- Job: one of two side members that carry the tail of a 45 g walking robot, from its rear hoop back to the charging socket.
- Datum: axis of the hoop's upright, at the height of the hoop's crossbar. Sizes in mm; aft and up are positive.
- Hoop: 1.0 wire, straight from 1.5 to 5 below the datum.
- Tail cage: a 1.0 wire that rests on the rail from 11 to 15 aft, with its axis 2.5 up.
- Cross plate: 0.8 thick, its rear face is 16.0 aft. A notch, open outboard, lets the rail through: from the datum's height to 3.5 up, and as far in as 2.25 inboard.
- Socket block: an upright groove, 1.05 in diameter, 16.5 aft and 1.0 inboard, from 0.2 to 5.0 below the datum.
- Load: the charging plug pulls off downward at 3 N, shared by two rails.
- The left one also carries the power switch's bracket, soldered along its inner side as far as 7.5 aft.
- All neighbours are metal except the socket block. Indoor use.
- Four a year.

The rail has to meet an upright wire at one end and an upright groove at the other, with a level run between. One bent wire does all three, and at four a year it needs no tool of its own. I take 1.0 mm hard-drawn copper, which solders readily to the hoop, the cage and the cross plate.

The level run sits 1.5 mm above the datum, so the cage wire rests on it. It is 15.5 mm long and leans 1 mm inboard. The front end reaches 5.5 mm down, behind the hoop's upright, which gives 2.5 mm of straight lap for solder. The rear end turns down 5.8 mm along the cross plate and fills 4.1 mm of the groove. Both bends have a 1.5 mm radius.

If the rail had to hold its half of the plug's pull alone, 1.5 N x 15.5 mm = 23 N mm would give about 240 MPa. Hard-drawn copper bears that, and the cross plate takes a share.

The model, in FreeCAD:

```python
"""Rear rail.

x runs aft along the level run and y is up. The origin is where the axes of front end and level run meet: 1.0 aft of the datum and 1.5 above it.
The values ahead of REAR_RAIL are in the robot's axes instead: x to its left, y aft and z up, with the left rail's datum at (12, 18.8, 12.7).
"""

import math
import FreeCAD as App
import Part
from FreeCAD import Vector

COPPER_D, COPPER_BEND = 1.0, 1.5  # frame wire, hard-drawn
SHEET = 0.8  # thickness of the cross plate, whose middle is at YOKE_Y
SERVOS_Y = (-24, 26)
SERVO_BOARD_Y = 3.6
SERVO_HOLES = (14, 9.6)
YOKE_Y = SERVOS_Y[1] + SERVO_BOARD_Y + SERVO_HOLES[1] / 2
FRAME_X = 12
REAR_Y = 18.8
RAIL_Z, RAIL_END = 14.2, (11, YOKE_Y + (SHEET + COPPER_D) / 2, 8.4)
RAIL_FROM = Vector(FRAME_X, REAR_Y + COPPER_D, RAIL_Z)
RAIL_RUN = Vector(RAIL_END[0], RAIL_END[1], RAIL_Z) - RAIL_FROM
REAR_RAIL = [
    Vector(0, -5.5, 0),
    Vector(0, 0, 0),
    Vector(RAIL_RUN.Length, 0, 0),
    Vector(RAIL_RUN.Length, RAIL_END[2] - RAIL_Z, 0),
]


def corners(points, radius):
    """For each bend: where it starts, its middle and where it ends."""
    for before, corner, after in zip(points, points[1:], points[2:]):
        a, b = (corner - before).normalize(), (after - corner).normalize()
        half = a.getAngle(b) / 2
        middle = corner + (b - a).normalize() * (radius * (1 / math.cos(half) - 1))
        setback = radius * math.tan(half)
        yield corner - a * setback, middle, corner + b * setback


first, second, last = (REAR_RAIL[k] for k in (0, 1, -1))
edges = []
at = first
for start, middle, end in corners(REAR_RAIL, COPPER_BEND):
    edges.append(Part.LineSegment(at, start).toShape())
    edges.append(Part.Arc(start, middle, end).toShape())
    at = end
edges.append(Part.LineSegment(at, last).toShape())
path = Part.Wire(edges)

profile = Part.Wire([Part.makeCircle(COPPER_D / 2, first, second - first)])
result = path.makePipeShell([profile], True, False)
Part.show(result)
```
